- Front guide of a rod that slides 20 mm in an aluminium tube, about a million times between services, with grease only at assembly.
- Datum: the tube's front face, 13.96 mm in diameter. Behind it is a seat 11.6 H7, 4.2 mm deep.
- The rod is 7.92 mm in diameter and needs 0.05 to 0.15 mm of play.
- A hexagon on the rod, 12 mm across flats, strikes this guide at full stroke. The striking face must lie 0.8 mm ahead of the datum.
- A snap ring on the rod, 8.8 mm in outside diameter, comes to rest between 3.5 and 4.3 mm behind the datum. It must not touch in use, yet pulling the rod forward has to draw the guide out for service.
- Side load: 23 N. The guide must stay put in its seat.
- Quantity: 1,500 a year.

Acetal slides on metal with little grease, and the pressure is low: 23 N / (8 × 3.5 mm) = 0.8 MPa. The spigot is 11.69 mm, 0.09 mm over its seat, so it stays by press fit alone. Pressing closes the bore by about as much, so I turn it to 8.1 mm and it ends near 8.0 mm.

The spigot is 3.8 mm long, short of the 4.2 mm seat, so the flange lands on the tube. That flange is 0.8 mm thick and 13.8 mm in diameter. It takes the hexagon's blow and stays inside the tube's outline.

A recess at the inner end, 9.3 mm across and 0.8 mm deep, makes room for the snap ring, with 0.5 mm left ahead of it. When the rod is pulled for service, the ring meets the recess floor and draws the bush out.

At this volume it is turned from bar, which also holds the bore to H8.

The part in build123d (millimetres):

```python
"""Front bush. Origin in the middle of the spigot's inner end, +Z forward; the tube's front face lies at z = 3.8."""

from build123d import *

EDGE = 0.3
FINE_EDGE = 0.2
FLANGE_T = 0.8
FRONT_FLANGE_D = 13.8
FRONT_SEAT_D = 11.6
FRONT_BUSH_L = 4.6
BUSH_GRIP, FRONT_BUSH_BORE = 0.09, 8.1  # pressing the front bush in closes its bore by the grip, to the rod's guide size
RING_ROOM_D, RING_ROOM_L = 9.3, 0.8
ON_Z = (Align.CENTER, Align.CENTER, Align.MIN)
UNDER_Z = (Align.CENTER, Align.CENTER, Align.MAX)


def rims(part, d):
    """The round edges of that diameter."""
    return part.edges().filter_by(GeomType.CIRCLE).filter_by(lambda edge: abs(2 * edge.radius - d) < 0.001)


def flanged_bush(d, bore, length, flange_d):
    """A plain bush standing on its slim end, with lead-ins for its seat and for the rod."""
    with BuildPart() as bush:
        Cylinder(d / 2, length - FLANGE_T, align=ON_Z)
        chamfer(bush.edges().sort_by(Axis.Z)[0], EDGE)
        with Locations((0, 0, length)):
            Cylinder(flange_d / 2, FLANGE_T, align=UNDER_Z)
        Hole(bore / 2)
        chamfer(rims(bush, bore).sort_by(Axis.Z)[-1], EDGE)
    return bush.part


with BuildPart() as bush:
    # The flange covers the tube's front face, and is the stop for the rod's hexagon
    add(flanged_bush(FRONT_SEAT_D + BUSH_GRIP, FRONT_BUSH_BORE, FRONT_BUSH_L, FRONT_FLANGE_D))
    chamfer(rims(bush, FRONT_FLANGE_D).sort_by(Axis.Z)[-1], FINE_EDGE)
    # Room for the snap ring, by which the rod also draws the bush out for service
    Cylinder(RING_ROOM_D / 2, RING_ROOM_L, align=ON_Z, mode=Mode.SUBTRACT)

result = bush.part
```
